A small motor opens and shuts the drawer of a bench instrument through this part, which hangs under the drawer's left edge.

Datum: the pitch line where the pinion meshes with the drawer fully open; y rearward, x toward the pinion, z = 0 at the drawer's underside.

- Pinion: module 1, 18 teeth, 20° pressure angle, brass. Its teeth span z = −1 to −8.5.
- Mesh runs from y = 0 to y = −158, with hard stops at both ends.
- The edge is 10 mm wide at its narrowest, from x = −9 to +1, with M3 threads at x = −5, y = 0, −78 and −156.
- The motor gives at most 0.25 N m, so 28 N at the pitch line.
- It should run quietly and without grease near samples, at 10 to 35 °C.
- 1,000 a year.

Dry running against brass suggests acetal. I saw a bar to 10 × 8 mm, so that it lies flush under the drawer's edge, and mill standard module 1 teeth across it with a rack cutter.

Fifty-eight teeth make 182 mm. That is 11 mm beyond the mesh point at one end of travel and 13 mm at the other, so the pinion never runs on to a part tooth.

Pinion and rack overlap over 7 mm. With the whole 28 N at the tip of one tooth, 2.25 mm above a 2.38 mm root, the stress is 6 × 28 × 2.25 / (7 × 2.38²) = 10 MPa, which acetal bears easily. The gaps are 0.1 mm wide of nominal at the pitch line, for backlash.

Three 3.4 mm holes take the M3 screws. Between the middle and outer screws, 15 K moves acetal about 0.1 mm against aluminium, within the 0.2 mm of clearance.

The part in build123d (millimetres):

```python
"""Rack. The pitch line is the y axis, with a gap at the origin; the teeth point to +x."""

from math import pi, radians, tan
from build123d import *

UP = (0, 0, 1)
UNDER = (Align.CENTER, Align.CENTER, Align.MAX)
CUT = Mode.SUBTRACT
CLEAR = {2: 2.4, 3: 3.4, 4: 4.5, 5: 5.5}


def facing(way, points):
    return [Location(Plane(p, z_dir=way)) for p in points]


def level(z, points, way=UP):
    return facing(way, [(x, y, z) for x, y in points])


travel = 158
shut_y = -21
tray_half = 67
tray_y = shut_y - travel
module, teeth, backlash, rack_teeth, rack_size = 1, 18, 0.1, 58, (10, 8)  # drive
pinion_r = module * teeth / 2
pinion_at = (-tray_half + rack_size[0] - module + pinion_r, 68)
rack_at, rack_end = (pinion_at[0] - pinion_r, pinion_at[1] - tray_y), 3.5 * pi * module
rack_screws = [(-63, rack_at[1] - 78 * i) for i in range(3)]
rack_holes = [(x - rack_at[0], y - rack_at[1]) for x, y in rack_screws]


def holes(d, places, deep=None):
    with Locations(*places):
        Hole(d / 2) if deep is None else Cylinder(d / 2, deep, align=UNDER, mode=CUT)


pitch, slope = pi * module, tan(radians(20)) * module
gap = pitch / 4 + backlash / 2
with BuildPart() as rack:
    with BuildSketch():
        with Locations((module, rack_end)):
            Rectangle(rack_size[0], rack_teeth * pitch, align=Align.MAX)
        with Locations(*[(0, rack_end - pitch * (i + 0.5)) for i in range(rack_teeth)]):
            Polygon((module, -gap - slope), (module, gap + slope), (-1.25 * module, gap - 1.25 * slope), (-1.25 * module, 1.25 * slope - gap), align=None, mode=CUT)
    extrude(amount=-rack_size[1])
    holes(CLEAR[3], level(0, rack_holes))

result = rack.part
```
